Please design the end piece that joins a thin-walled metal bellows to a DN 160 vacuum line. We need 800 a year. Measure everything from the sealing face, on the common axis.

- Line side: ISO-K 160, 180 mm outside, 12 mm thick. A centring ring enters the 153 mm bore, and an O-ring seals on the face.
- Claws hook 2 mm deep into the back, between 165 and 175 mm across.
- A loose collar is held by a 5 mm wire circlip, half sunk in the rim, 5 mm from the face.
- Bellows side: a straight cuff of 316L, 0.3 mm thick and 154.6 mm inside, starts at 28.25 mm. The first fold's wall stands at 32.35 mm.

The joint to the cuff must be helium tight, reachable only from the bore, and trap no gas on the vacuum side. Allow for 2.2 kN along the axis and bakeout at 150 °C.

The difficulty is joining a 12 mm flange to a 0.3 mm cuff, so the wall thins in steps towards the bellows. Stainless 304 welds to 316L and needs no coating.

- **Neck:** 162 mm outside, up to 24 mm. With its 1 mm root radius it stays clear of the claw groove.
- **Land:** 156 mm outside, with a 1.5 mm wall. Its face at 28.25 mm stops the cuff.
- **Lip:** 1.5 mm long, 0.775 mm thick and 154.55 mm outside, so it centres the cuff with 0.05 mm of play. A weld round its tip from the bore leaves the lap open to the air. At the tip a 0.2 mm lead-in leaves 0.575 mm of wall; even if that carried all the load, 2,200 N / 277 mm² is 8 MPa.

I turn it in one piece from hollow bar, which saves a vacuum joint and the metal of the bore. Face and bore are finished in one chucking. The claw groove is turned with a face-grooving tool. A half-round groove 2.5 mm deep takes the circlip.

The model, in CadQuery:

```python
"""Flange. Sealing face on z = 0, neck upward."""

import cadquery as cq

LENGTH = 170  # face to face
FLANGE_D = 180
FLANGE_T = 12
BORE = 153  # through; takes the lip of the ISO 160 centring ring
EDGE = 0.3  # edge break on rim, bore, neck and grooves
CLAW_ID, CLAW_OD, CLAW_DEPTH = 165, 175, 2  # groove for ISO-K M10 claws
CLIP_R, CLIP_Z = 2.5, 5  # groove for the wire circlip of an ISO-F 160 collar
NECK_D, NECK_Z = 162, 24
NECK_FILLET = 1
LAND_D = 156  # the neck's thin end keeps the weld's heat in the lip, and its face stops the cuff
LIP_L = 1.5  # centres and rounds the cuff; its tip is welded where the cuff bends least
LIP_LEAD = 0.2  # lead-in for the cuff
LIP_PLAY = 0.05  # on the diameter, in the sized cuff
ROOT_D = 154.6
FOLDS = 11
PITCH = 10  # the first fold stands 20 behind the flange, clear of claw, washer and bolt head
CUFF_L = 4.25  # from the middle of the end fold's wall; all that one root of the dies gives
BELLOWS_L = (FOLDS - 0.5) * PITCH + 2 * CUFF_L  # over the cuffs
LIP_D = ROOT_D - LIP_PLAY
SHOULDER_Z = (LENGTH - BELLOWS_L) / 2
END_L = SHOULDER_Z + LIP_L  # sealing face to the tip of the weld lip


def circles_at(part, *heights):
    return part.edges().filter(lambda edge: any(abs(edge.Center().z - z) < 0.01 for z in heights))


def by_radius(edges):
    return edges.sort(lambda edge: edge.radius())


flange = (
    cq.Workplane("XZ")
    .polyline(
        [
            (BORE / 2, 0),
            (FLANGE_D / 2, 0),
            (FLANGE_D / 2, FLANGE_T),
            (NECK_D / 2, FLANGE_T),
            (NECK_D / 2, NECK_Z),
            (LAND_D / 2, NECK_Z),
            (LAND_D / 2, SHOULDER_Z),
            (LIP_D / 2, SHOULDER_Z),
            (LIP_D / 2, END_L),
            (BORE / 2, END_L),
        ]
    )
    .close()
    .revolve(360, (0, 0, 0), (0, 1, 0))
)

neck_root, back_rim = by_radius(circles_at(flange, FLANGE_T)).vals()
land_root, neck_rim = by_radius(circles_at(flange, NECK_Z)).vals()
flange = flange.newObject([neck_root, land_root]).fillet(NECK_FILLET)

flange = circles_at(flange, 0).chamfer(EDGE)
for height in (FLANGE_T, NECK_Z):
    flange = by_radius(circles_at(flange, height))[-1].chamfer(EDGE)
flange = by_radius(circles_at(flange, END_L))[-1].chamfer(LIP_LEAD)

grooves = (
    cq.Workplane("XZ")
    .moveTo(CLAW_ID / 2, FLANGE_T - CLAW_DEPTH)
    .rect((CLAW_OD - CLAW_ID) / 2, CLAW_DEPTH, centered=False)
    .moveTo(FLANGE_D / 2, CLIP_Z)
    .circle(CLIP_R)
    .revolve(360, (0, 0, 0), (0, 1, 0))
)
flange = flange.cut(grooves)
flange = by_radius(circles_at(flange, FLANGE_T))[1:3].chamfer(EDGE)
flange = circles_at(flange, CLIP_Z - CLIP_R, CLIP_Z + CLIP_R).fillet(EDGE)

result = flange
```
